A heavy spindle is located lengthwise by one roller bearing, 400 × 600 × 200 mm, whose outer ring sits in a block exactly as thick as the bearing. This part holds the outer ring from behind, against a thrust of 315 kN. The outer ring's end face reaches inward to 460 mm diameter; a collar of 455 mm turns with the spindle inside it. Behind the block is a tube of 690 mm bore and 150 mm length, into which the part must fit. A counter-ring lies on the block's front face and can be reached only from behind, through the block. The space is greased and closed. Six are needed each year.

A flat ring is enough, since block and bearing end in one plane. With its 550 mm bore it bears on the outermost 25 mm of the outer ring's end face and stays clear of the rollers and of the rotating collar. The outside is 688 mm, 1 mm clear of the tube all round.

Sixteen 22 mm holes on a 650 mm circle take long M20 screws. They pass through the block into the counter-ring, so one set of screws clamps both rings and everything is done from behind. The circle leaves 14 mm of block between hole and bearing seat.

The ring is 40 mm thick. The thrust acts 37.5 mm inside the screws, and between the holes this bends the ring with about 26 MPa, so it stays stiff and flat. S355 plate, cut and drilled, is sufficient.

The model, in build123d:

```python
"""Bearing retainer."""

from collections import namedtuple
from build123d import *

CLEAR = {6: 6.6, 8: 9, 12: 13.5, 16: 17.5, 20: 22, 24: 26, 48: 52}
Ring = namedtuple("Ring", "pcd count thread")  # a bolt circle
RETAINER, RETAINER_BOLTS = (550, 688, 40), Ring(650, 16, 20)
BASE = (Align.CENTER, Align.CENTER, Align.MIN)


def polar(radius, angle):
    return Vector(radius, 0).rotate(Axis.Z, angle)


def spots(ring, centre=(0, 0)):
    """The points of a bolt circle; they straddle the x axis."""
    return [Vector(centre) + polar(ring.pcd / 2, (k + 0.5) * 360 / ring.count) for k in range(ring.count)]


def through(d, *places):
    """Holes right through the part that is being built."""
    with Locations(*places):
        Hole(d / 2)


def tube(bore, od, length):
    with BuildPart() as part:
        Cylinder(od / 2, length, align=BASE)
        through(bore, (0, 0))
    return part.part


sizes = RETAINER
bolts = RETAINER_BOLTS

with BuildPart() as part:
    add(tube(*sizes))
    through(CLEAR[bolts.thread], *spots(bolts))

result = part.part
```
